The drum houses the upper part of an upright fan motor on a window robot, and guides the exhaust so that it cools the motor. Heights are from the foot of its neck, on the motor's axis.

- Housing below: round pilot of 58.1 diameter, 0.5 deep, with an air well of 54.4 inside it. Four lugs, 2 mm thick and 7 wide, reach into the well; a 2.9 x 9.5 screw comes up through each on radius 24.4, at 60° and every 90°.
- A collar of the housing surrounds the neck: 86.8 outside diameter, rim 5.5 high.
- Motor: 35.8 diameter, can up to 37.2, terminals to 40.7. It mustn't be touched.
- Cap on top: edge 82.6 diameter, seat at 34.8, ceiling at 44.9. Its four catches reach 81.2 diameter, with crests at 31.9, and go on by hand.
- Exhaust must leave toward the housing, not through the side.
- Damp air; parcel drops; 50,000 a year.

The air has to pass the motor before it leaves, so the drum is two walls in one ABS moulding. An inner sleeve of 45.4 mm diameter leaves a 4.8 mm gap round the can, about 610 mm², and rises to 35 mm. The air turns over its top, comes down outside it and leaves through twelve slots in the underside, about 530 mm² in all. The side stays closed.

The neck is 10 mm high, which lifts those slots clear of the collar's rim. Four bosses hang inside the neck, each with a pilot hole 9.5 mm deep for the 7.5 mm of screw that reaches it.

For the cap, the bore widens by 0.5 mm a side under a bead. The bead's 40° slope holds the catches, and lets the moulding strip off its core without slides. The outer wall widens upward from 83.6 to 85.4 mm, which gives it draft. A small rib inside the neck takes the gate, out of sight.

CAD program (FreeCAD, mm):

```python
"""Turret drum. Z runs up the motor's axis, and the foot of the neck lies at z = 73: take 73 off for heights from the foot."""

import math
import FreeCAD as App
import Part
from FreeCAD import Vector

INNER_WALL = 1.8
DRAFT = 0.6
BIG_PILOT = 2.3
BIG_BOSS = 6.0
Z_DISH = 73.0
NECK_R, DRUM_UNDER_R, DRUM_LOW_R, DRUM_R = 29.0, 35.0, 41.8, 42.7
Z_DRUM_UNDER, Z_DRUM_LOW, Z_DRUM = 83.0, 89.5, 109.0
CONE_R = 41.3
SNAP, SNAP_RAMP = 0.5, 40  # depth of the snap beads, and the slope on which they hold and the drum's strips off its core
DUCT_R, Z_DUCT = 22.7, 108.0  # a sleeve in the drum leads all the exhaust up along the fan motor
TURRET_SCREW_R = 24.4
GATE_RIB_R, GATE_RIB_W, GATE_RIB_ANGLE = 25.5, 2.4, 105  # a rib in the drum's neck takes the gate, over the housing's open well
VENTS, VENT_R, VENT_W, VENT_ARC = 12, 32.0, 3.6, 17  # exhaust slots under the drum

ORIGIN, Z_AXIS = Vector(0, 0, 0), Vector(0, 0, 1)


def polar(radius, degrees):
    return Vector(radius * math.cos(math.radians(degrees)), radius * math.sin(math.radians(degrees)), 0)


TURRET_SCREW_ANGLES = [60 + 90 * k for k in range(4)]
TURRET_SCREWS = [polar(TURRET_SCREW_R, angle) for angle in TURRET_SCREW_ANGLES]


def section(*corners):
    """A closed face from corners (r, z); a third number is the radius that rounds a corner. The last corner stays sharp."""
    points = [Vector(corner[0], 0, corner[1]) for corner in corners]
    edges = []
    last = points[-1]
    for i, corner in enumerate(corners):
        point = points[i]
        if len(corner) == 3:
            radius = corner[2]
            back = (points[i - 1] - point).normalize()
            ahead = (points[i + 1] - point).normalize()
            half = back.getAngle(ahead) / 2
            run = radius / math.tan(half)
            start, end = point + back * run, point + ahead * run
            middle = point + (back + ahead).normalize() * (radius / math.sin(half) - radius)
            edges.append(Part.LineSegment(last, start).toShape())
            edges.append(Part.Arc(start, middle, end).toShape())
            last = end
        else:
            edges.append(Part.LineSegment(last, point).toShape())
            last = point
    return Part.Face(Part.Wire(edges))


def neck_boss(r, degrees, radius, web):
    """A round boss with a web into the neck's wall, narrowing from the drum down to the foot."""
    wires = []
    for z in (Z_DRUM_UNDER, Z_DISH):
        inset = (Z_DRUM_UNDER - z) * math.tan(math.radians(DRAFT))
        round_r, half = radius - inset, web / 2 - inset
        x = r + math.sqrt(round_r ** 2 - half ** 2)
        x_end = NECK_R - 1 - inset
        a, b = Vector(x, half, z), Vector(x, -half, z)
        c, d = Vector(x_end, -half, z), Vector(x_end, half, z)
        wires.append(Part.Wire([
            Part.Arc(a, Vector(r - round_r, 0, z), b).toShape(),
            Part.LineSegment(b, c).toShape(),
            Part.LineSegment(c, d).toShape(),
            Part.LineSegment(d, a).toShape(),
        ]))
    return Part.makeLoft(wires, True, True).rotated(ORIGIN, Z_AXIS, degrees)


def pilot(places, z_mouth, z_floor, size=0.4):
    """Cored holes for the tapping screws of the case, with a chamfer at the mouth."""
    radius = (BIG_PILOT + 0.1) / 2
    height = z_floor - z_mouth
    holes = []
    for place in places:
        mouth = place + Vector(0, 0, z_mouth)
        holes.append(Part.makeCone(radius, radius - height * math.tan(math.radians(DRAFT)), height, mouth))
        holes.append(Part.makeCone(radius + size, radius - 0.05, size, mouth))
    return holes


def vent():
    """An exhaust slot along an arc, with round ends."""
    inner, outer, end = VENT_R - VENT_W / 2, VENT_R + VENT_W / 2, VENT_ARC / 2
    wire = Part.Wire([
        Part.Arc(polar(outer, -end), polar(outer, 0), polar(outer, end)).toShape(),
        Part.Arc(polar(outer, end), polar(VENT_R, end) + polar(VENT_W / 2, end + 90), polar(inner, end)).toShape(),
        Part.Arc(polar(inner, end), polar(inner, 0), polar(inner, -end)).toShape(),
        Part.Arc(polar(inner, -end), polar(VENT_R, -end) + polar(VENT_W / 2, -end - 90), polar(outer, -end)).toShape(),
    ])
    return Part.Face(wire).extrude(Vector(0, 0, INNER_WALL)).translated(Vector(0, 0, Z_DRUM_UNDER))


Z_CAP_SEAT, Z_DRUM_BEAD = Z_DRUM - 1.2, Z_DRUM - 3.6
SNAP_RISE = SNAP / math.tan(math.radians(SNAP_RAMP))
CAP_SKIRT_R = CONE_R - 1.2

bead_r, neck, z_ledge = CAP_SKIRT_R + 0.1, NECK_R - INNER_WALL, Z_DRUM_UNDER + INNER_WALL
drum = section((NECK_R - 0.1, Z_DISH), (NECK_R + 0.05, Z_DRUM_UNDER), (DRUM_UNDER_R, Z_DRUM_UNDER, 2), (DRUM_LOW_R, Z_DRUM_LOW, 1.5),
               (DRUM_R, Z_DRUM, 0.7), (CONE_R + 0.15, Z_DRUM), (CONE_R + 0.1, Z_CAP_SEAT), (bead_r + 0.4, Z_CAP_SEAT),
               (bead_r + 0.1, Z_CAP_SEAT - 1), (bead_r, Z_DRUM_BEAD), (bead_r + SNAP, Z_DRUM_BEAD - SNAP_RISE),  # bead for the cone cap
               (DRUM_LOW_R - INNER_WALL, Z_DRUM_LOW + 0.8, 1), (DRUM_UNDER_R - 0.7, z_ledge, 0.8),
               (DUCT_R + 1.6, z_ledge, 0.8), (DUCT_R + 1.35, Z_DUCT), (DUCT_R + 0.25, Z_DUCT), (DUCT_R, Z_DRUM_UNDER),  # cooling sleeve
               (neck - 0.15, Z_DRUM_UNDER), (neck, Z_DISH)).revolve(ORIGIN, Z_AXIS, 360)

bosses = [neck_boss(TURRET_SCREW_R, angle, BIG_BOSS / 2, BIG_BOSS - 1.6) for angle in TURRET_SCREW_ANGLES]
bosses.append(neck_boss(GATE_RIB_R, GATE_RIB_ANGLE, GATE_RIB_W / 2, GATE_RIB_W))
drum = drum.multiFuse(bosses).removeSplitter()

drum = drum.cut(pilot(TURRET_SCREWS, Z_DISH, Z_DRUM_UNDER - 0.5))
slot = vent()
drum = drum.cut([slot.rotated(ORIGIN, Z_AXIS, 360 / VENTS * k) for k in range(VENTS)])

result = drum.removeSplitter()
Part.show(result)
```
